Under this lid, at the back of a robot's shoulder, lies the battery that keeps the joints' position counts, so a technician opens it at every battery change. The seam is a flat face that rises forward at 39.5°. From the middle of its rear edge, the opening's rim is 60 mm wide at the start, 136 mm wide from 26 mm up the slope, and ends 88 mm up, where the shoulder's level roof begins. M4 tapped holes lie 9 mm up on the centreline, and 77 mm up at 58 mm either side. A thin motor lead loops through the opening, with its centre 4 mm above the seam, 46 mm up and 33 mm to one side. The lid must keep out dust and take a leaning hand at 5 to 40 °C. 1,500 are made a year.

Since the lid comes off for every battery, I hold it with only three screws, one at the rear and two at the upper corners. Each sits in a pocket open to the edge, where a driver reaches it from outside.

The lid carries the shoulder's own shape on over the slope. Its top is level with the roof at the upper end, and from there it slopes down to the rear, where it stands about 16 mm off the seam. It is deepest, nearly 18 mm, a little forward of that. The motor lead loops 4 mm above the seam and passes freely below the 2.5 mm wall.

It is injection moulded in ABS. The flanks lean in by 0.7 mm over 30 mm so that the part leaves the mould, and the pockets widen outward for the same reason. The screw heads bear on 3 mm floors close to the seam, so a firm turn does not bow the lid.

The part in CadQuery (millimetres):

```python
"""Top cover."""

import math
import cadquery as cq

CLEAR = {2.5: 2.9, 3: 3.4, 4: 4.5, 5: 5.5, 6: 6.6, 8: 9}

SHOULDER_Y = 68
SHOULDER_PLAN = [(67, -68, 7), (67, 68, 7), (-59, 68, 6), (-79, 30, 8), (-79, -30, 8), (-59, -68, 6)]
LID_FOOT, LID_SLOPE = (-79, 246), 39.5  # the top cover's seam
LID_SCREWS = [(9, 0), (77, 58), (77, -58)]  # up the seam, across


def outline(sketch, corners, inset=0):
    """A polygon through corners (x, y) or (x, y, radius), taken anticlockwise, drawn in by inset."""
    normals = [cq.Vector(b[1] - a[1], a[0] - b[0]).normalized() for a, b in zip(corners, corners[1:] + corners[:1])]
    for k, (x, y, *given) in enumerate(corners):
        m, n = normals[k - 1], normals[k]
        r = given[0] - inset if given else 0
        at = cq.Vector(x, y) - (m + n) * ((inset + r) / (1 + m.dot(n)))
        start = at + m * r
        sketch = sketch.lineTo(start.x, start.y) if k else sketch.moveTo(start.x, start.y)
        if r:
            middle, end = at + (m + n).normalized() * r, at + n * r
            sketch = sketch.threePointArc((middle.x, middle.y), (end.x, end.y))
    return sketch.close()


def ear(x, y, z, way, r, reach=20):
    """A round-ended tongue from (x, y) outward: a screw's pocket in a cover."""
    return (
        cq.Workplane("XY", origin=(x, y, z))
        .transformed(rotate=(0, 0, way))
        .moveTo(0, r)
        .threePointArc((-r, 0), (0, -r))
        .lineTo(reach, -r)
        .lineTo(reach, r)
        .close()
        .val()
    )


def pocket(x, y, way, r, bottom, top):
    """Lofts straight from an ear to the wider one above it."""
    levels = [ear(x, y, bottom, way, r), ear(x, y, top, way, r + 0.12 * (top - bottom))]
    return cq.Workplane(obj=cq.Solid.makeLoft(levels, True))


COVER_WALL = 2.5
COVER_SEAT = 3
COVER_R = COVER_WALL / 2
LID_R = 2


def blunted(hollow, radius):
    """A cover's room with its ridges rounded, but for those of its open side: they are the moulding's inside corners."""
    body = hollow.solids().val()
    faces = sorted(body.Faces(), key=lambda face: face.Center().z)[1:]
    ridges = []
    for k, face in enumerate(faces):
        for edge in face.Edges():
            for other in faces[k + 1:]:
                if not any(edge.isSame(e) for e in other.Edges()):
                    continue
                middle = edge.positionAt(0.5)
                a, b = face.normalAt(middle).normalized(), other.normalAt(middle).normalized()
                if a.getAngle(b) > math.radians(20) and not body.isInside(middle + (a - b).normalized() * 0.05):
                    ridges.append(edge)
    return cq.Workplane(obj=body.fillet(radius, ridges))


def screw_pockets(cover, screws, d, r, seat, top, radius=COVER_R):
    for x, y, way in screws:
        cover = cover.cut(pocket(x, y, way, r, seat, top).faces("<Z").edges().fillet(radius))
    holes = (
        cq.Workplane("XY", origin=(0, 0, -1))
        .pushPoints([(x, y) for x, y, way in screws])
        .circle(CLEAR[d] / 2)
        .extrude(seat + 2)
    )
    return cover.cut(holes)


def pocket_walls(room, screws, r, top):
    for x, y, way in screws:
        room = room.cut(pocket(x, y, way, r, -1, top))
    return room


def lid_body(wall, flank=SHOULDER_Y):
    plan = outline(cq.Workplane("XY", origin=(0, 0, 240)), SHOULDER_PLAN, wall).extrude(70)
    side = outline(
        cq.Workplane("XZ", origin=(0, 70, 0)),
        [(-100, 230), (10, 230), (10, 302), (-27, 302, 6), (-58, 286.5, 12), (-100, 247.5)],
        wall,
    ).extrude(140)
    flanks = (
        cq.Workplane("YZ", origin=(-10, 0, 0))
        .polyline([(flank, 0), (flank - 0.7, 30), (0.7 - flank, 30), (-flank, 0)])
        .close()
        .extrude(120)
    )
    return (
        plan.intersect(side)
        .translate((-LID_FOOT[0], 0, -LID_FOOT[1]))
        .rotate((0, 0, 0), (0, 1, 0), LID_SLOPE)
        .intersect(flanks)
    )


def top_cover():
    screws = [(*LID_SCREWS[0], 180), (*LID_SCREWS[1], 90), (*LID_SCREWS[2], -90)]
    end = (
        cq.Workplane("XZ", origin=(0, 70, 0))
        .polyline([(86.5, 0), (85.5, 20), (120, 20), (120, 0)])
        .close()
        .extrude(140)
    )
    outside = screw_pockets(lid_body(0).cut(end), screws, 4, 5, COVER_SEAT, 30)
    room = blunted(lid_body(COVER_WALL, SHOULDER_Y - COVER_WALL - 0.1), LID_R)
    room = pocket_walls(room, screws, 6.8, 30)
    return outside.cut(blunted(room, COVER_R))


result = top_cover()
```
